The customer's sprocket sits on this shaft. Take the mounting face as datum, outward positive.

Outside, the shaft must be 3/4 in (19.05 mm, minus 0.025), end at 50.8 mm and take a 3/16 in square key 1 in long. A seal for a 3/4 in shaft occupies 3 to 9.4 mm.

Inside, a 20 x 26 x 16 mm needle cup lies from -14.8 to 1.2 mm. A 12 x 16 x 10 mm cup starts at -63.8 mm in a blind seat ending at -74.1 mm. Thrust washers 1 mm thick lie on the casting faces at -15.1 and -63.5 mm; leave 0.4 mm of end play. The driving wheel, bore 22 mm with a 6 x 6 x 14 mm key, lies from -34.3 to -18.3 mm.

It turns at 50 rpm with 28.2 N m, while the chain pulls 1,400 N at 30 mm; both double at a jam. The inner end runs in oil.

Needles roll directly on this shaft and a lip rubs on it, so it needs hard, ground surfaces. It is turned from 16MnCr5, milled, case hardened and ground.

The wheel is pressed on from the rear against a 27 mm collar. The collar's other side is the front thrust shoulder, so one feature does both jobs.

At a jam, chain pull and tooth load together bend the shaft most in the 19.6 mm grinding relief in front of the collar: 100 N m / 739 mm³ = 135 MPa.

At 2 mm from the mounting face the 20 mm journal steps down to 19.04 mm, between bearing and seal. Seal and sprocket then slide on without touching the journal.

The sprocket keyway is 4.78 mm wide and stays at full depth for 28.4 mm, enough for the 1 in key. Its run-out ends 15.8 mm from the face, clear of the seal. The tip has a 0.8 mm chamfer and no centre hole; a cup centre holds it by the chamfer.

The part in CadQuery (millimetres):

```python
"""Output shaft. z = 0 is the rear thrust shoulder, 62.3 mm behind the mounting face; +z points outward."""

import math
import cadquery as cq

PRESS = 0.03
CASE_DEPTH = 63
JOINT_GAP = 0.5
ADAPTER_X = -CASE_DEPTH - JOINT_GAP
SPAN, END_PLAY, WASHER_T = 46, 0.2, 1
SECOND_WHEEL_Z1 = 27
OUTPUT_WHEEL_Z1 = 44
OUTPUT_HUB_BORE = 22
OUTPUT_HUB_KEY, OUTPUT_HUB_LENGTH, OUTPUT_HUB_SHAFT_DEPTH = 6, 14, 3.5  # DIN 6885 A keys
OUTPUT_HUB_Z = 36
OUTPUT_BARREL_D = 18
OUTPUT_COLLAR_D = 27
JOURNAL_L = 11
CENTRE_DEPTH = 2.5
CENTRE_ANGLE = 60
HK1210_BORE = 12
HK2016_BORE = 20
EDGE = 0.4
RELIEF_W = 0.8
RELIEF_DEPTH = 0.2
GEARS_X = ADAPTER_X + WASHER_T + END_PLAY
SHAFT_D, SHAFT_OUT, SHAFT_STEP_X, TIP_CHAMFER = 19.04, 50.8, 2, 0.8
KEYWAY_W = 4.78
KEYWAY_DEPTH = 2.7
KEYWAY_L = 28.4
KEYWAY_RUNOUT_R = 9.5


def tan(degrees):
    return math.tan(math.radians(degrees))


journal_r = HK1210_BORE / 2
barrel_r = OUTPUT_BARREL_D / 2
seat_r = (OUTPUT_HUB_BORE + PRESS) / 2
collar_r = OUTPUT_COLLAR_D / 2
bearing_r = HK2016_BORE / 2
tip_r = SHAFT_D / 2
step_z = SHAFT_STEP_X - GEARS_X
tip_z = SHAFT_OUT - GEARS_X

# (r, z) along the stepped shaft with chamfered edges,
# and a grinding relief where a ground step meets a shoulder
profile = [
    # centre hole
    (0, -JOURNAL_L + CENTRE_DEPTH),
    (CENTRE_DEPTH * tan(CENTRE_ANGLE / 2), -JOURNAL_L),
    # journal
    (journal_r - EDGE, -JOURNAL_L),
    (journal_r, -JOURNAL_L + EDGE),
    (journal_r, -RELIEF_W),
    (journal_r - RELIEF_DEPTH, -RELIEF_W),
    (journal_r - RELIEF_DEPTH, 0),
    # barrel
    (barrel_r - EDGE, 0),
    (barrel_r, EDGE),
    (barrel_r, SECOND_WHEEL_Z1),
    # wheel seat
    (seat_r - EDGE, SECOND_WHEEL_Z1),
    (seat_r, SECOND_WHEEL_Z1 + EDGE),
    (seat_r, OUTPUT_WHEEL_Z1 - RELIEF_W),
    (seat_r - RELIEF_DEPTH, OUTPUT_WHEEL_Z1 - RELIEF_W),
    (seat_r - RELIEF_DEPTH, OUTPUT_WHEEL_Z1),
    # collar
    (collar_r - EDGE, OUTPUT_WHEEL_Z1),
    (collar_r, OUTPUT_WHEEL_Z1 + EDGE),
    (collar_r, SPAN - EDGE),
    (collar_r - EDGE, SPAN),
    # bearing seat
    (bearing_r - RELIEF_DEPTH, SPAN),
    (bearing_r - RELIEF_DEPTH, SPAN + RELIEF_W),
    (bearing_r, SPAN + RELIEF_W),
    (bearing_r, step_z - (bearing_r - tip_r)),
    # the tip is plain: its chamfer runs in a cup centre
    (tip_r, step_z),
    (tip_r, tip_z - TIP_CHAMFER),
    (tip_r - TIP_CHAMFER, tip_z),
    (0, tip_z),
]
shaft = cq.Workplane("XZ").polyline(profile).close().revolve(360, (0, 0), (0, 1))

# The floor of the wheel's keyway, facing +x, with its length along the shaft
key_seat = cq.Plane(
    origin=(OUTPUT_HUB_BORE / 2 - OUTPUT_HUB_SHAFT_DEPTH, 0, OUTPUT_HUB_Z),
    xDir=(0, 0, 1),
    normal=(1, 0, 0),
)
wheel_keyway = (
    cq.Workplane(key_seat)
    .slot2D(OUTPUT_HUB_LENGTH, OUTPUT_HUB_KEY)
    .extrude(OUTPUT_HUB_KEY)
)

# The keyway at the tip, with a cutter's runout
tip_keyway = (
    cq.Workplane("YZ")
    .center(KEYWAY_DEPTH - KEYWAY_RUNOUT_R - SHAFT_D / 2, tip_z)
    .slot2D(2 * KEYWAY_L + 2 * KEYWAY_RUNOUT_R, 2 * KEYWAY_RUNOUT_R, 90)
    .extrude(KEYWAY_W / 2, both=True)
)

result = shaft.cut(wheel_keyway).cut(tip_keyway)
```
